A hydraulic cylinder pushes on a 16 mm pin that crosses a lifting link between its two side plates. We need the piece that supports the pin at each plate. From the link's middle plane, the cylinder's eye reaches 22 mm to each side, and the eye has its own spherical bearing. The side plate lies between 42 and 52 mm and has a 26 mm hole. A washer on the pin's end stands at 61 mm. The cylinder pushes with up to 5 kN, half to each side. The eye should stay central but never be pinched. Yearly need: 40, a left and a right on every trolley, both alike.

The pin's free span is what matters. Held only at the plates it would cross 84 mm, and 5 kN spread over the 44 mm eye would bend it with about 77 N m, nearly 200 MPa. So the boss reaches inward to 22.5 mm. The span falls to 45 mm and the stress to about 73 MPa, and the end faces keep the eye central with 0.5 mm each side.

It is turned from S355 for welding. The inner length is 28 mm across, and its shoulder stops on the plate's inner face. From there a 25.6 mm stub passes through the hole and ends at 60.5 mm, short of the washer, with room for a fillet outside. The 16 mm bore is reamed through both bosses after welding, so that the pin goes in straight.

The part in build123d (millimetres):

```python
"""Cylinder boss. Stands from its inner face; its shoulder lies on the inside of the bar."""

from build123d import *

WELD_PLAY = 0.4  # play of a piece that is welded into a hole
LEAD = 0.5  # lead-in chamfer
END_PLAY = 0.5  # on each side of a piece that runs between two faces
BAR_GAP = 84
PIN_D = 20
SLEEVE_L = 70
LINK_BUSH = (PIN_D, 23, 25, 30, 1.5)  # ISO 3547 flanged, self-lubricating: bore, seat, length, flange across, flange thick
BOSS_L = LINK_BUSH[2] - LINK_BUSH[4]
BOSS_IN = SLEEVE_L / 2 + END_PLAY + LINK_BUSH[4]
BOSS_OUT = BOSS_IN + BOSS_L
SMALL_PIN_D = 16
RAM_BOSS_D, RAM_BOSS_HOLE = 28, 26
RAM_EYE_W = 44
ON_BED = (Align.CENTER, Align.CENTER, Align.MIN)

inner = RAM_EYE_W / 2 + END_PLAY
with BuildPart() as boss:
    Cylinder(RAM_BOSS_D / 2, BAR_GAP / 2 - inner, align=ON_BED)
    Cylinder((RAM_BOSS_HOLE - WELD_PLAY) / 2, BOSS_OUT - inner, align=ON_BED)
    Hole(SMALL_PIN_D / 2)
    chamfer(boss.edges().group_by(Axis.Z)[0] + boss.edges().group_by(Axis.Z)[-1], LEAD)

result = boss.part
```
